A robot's wire reel hangs on a steel post beside its turret. This part joins the post to the turret.

Taking the centre of the screw pattern as datum, with y pointing outward:

- The turret offers a machined pad, 94 mm in x and 38 in y, centred on the datum, with four M8 threads at (±35, ±10).
- The post is a 40 mm square S235 tube, upright at (0, 14).
- Reel and holder weigh 20 kg, with their centre at y = 95, 262 mm above the pad. When the turret stops hard, allow 1 g sideways in any direction.
- A socket key must reach all four screws beside the post.

Indoors, with shop dust and spatter; 400 a year.

The post's outer wall stands at y = 34 while the pad ends at 19, so the foot has to carry it over the edge. A flat plate can do that: 94 × 62 mm, 6 mm thick, reaching from y = −21 to 41. That leaves 7 mm outside the post for the weld.

The worst case is a stop that throws the reel outward. About the pad's edge that is 196 N × 0.262 m + 196 N × 0.076 m = 66 N m. If the plate alone took it, over 94 × 6 mm, the stress would be about 120 MPa, half of what S235 yields at, and the post stiffens it further.

The four 9 mm holes lie 15 mm to the side of the post's walls, so a 13 mm screw head clears them by 8.5 mm. S235 matches the post for welding. The outline and holes are laser cut in one go, with 4 mm corner radii.

The model, in FreeCAD:

```python
"""Post foot. x and y count from the turret's axis, so the centre of the screw pattern lies at (30, 146); z = 0 is the pad's face."""

import FreeCAD as App
import Part
from FreeCAD import Vector

CLEAR = {3: 3.4, 4: 4.5, 5: 5.5, 6: 6.6, 8: 9, 10: 11, 16: 17.5}


def corners(wide, high, centre=(0, 0)):
    return [(centre[0] + u * wide / 2, centre[1] + v * high / 2) for u, v in ((1, 1), (-1, 1), (-1, -1), (1, -1))]


SPOOL_PAD_AT = (30, 146)
SPOOL_PAD_HOLES = corners(70, 20, SPOOL_PAD_AT)
POST_FOOT_T = 6
POST_FOOT, POST_FOOT_AT = (94, 62), (30, 156)


def slab(size, radius, height, centre=(0, 0)):
    corner = Vector(centre[0] - size[0] / 2, centre[1] - size[1] / 2, 0)
    box = Part.makeBox(size[0], size[1], height, corner)
    upright = [e for e in box.Edges if e.BoundBox.ZLength > height / 2]
    return box.makeFillet(radius, upright)


def holes(shape, level, d, depth, points):
    """Plain holes of a bought part, or of a cut blank."""
    return shape.cut([Part.makeCylinder(d / 2, depth, Vector(x, y, level - depth)) for x, y in points])


foot = slab(POST_FOOT, 4, POST_FOOT_T, POST_FOOT_AT)
foot = holes(foot, POST_FOOT_T, CLEAR[8], POST_FOOT_T, SPOOL_PAD_HOLES)

result = foot
Part.show(result)
```
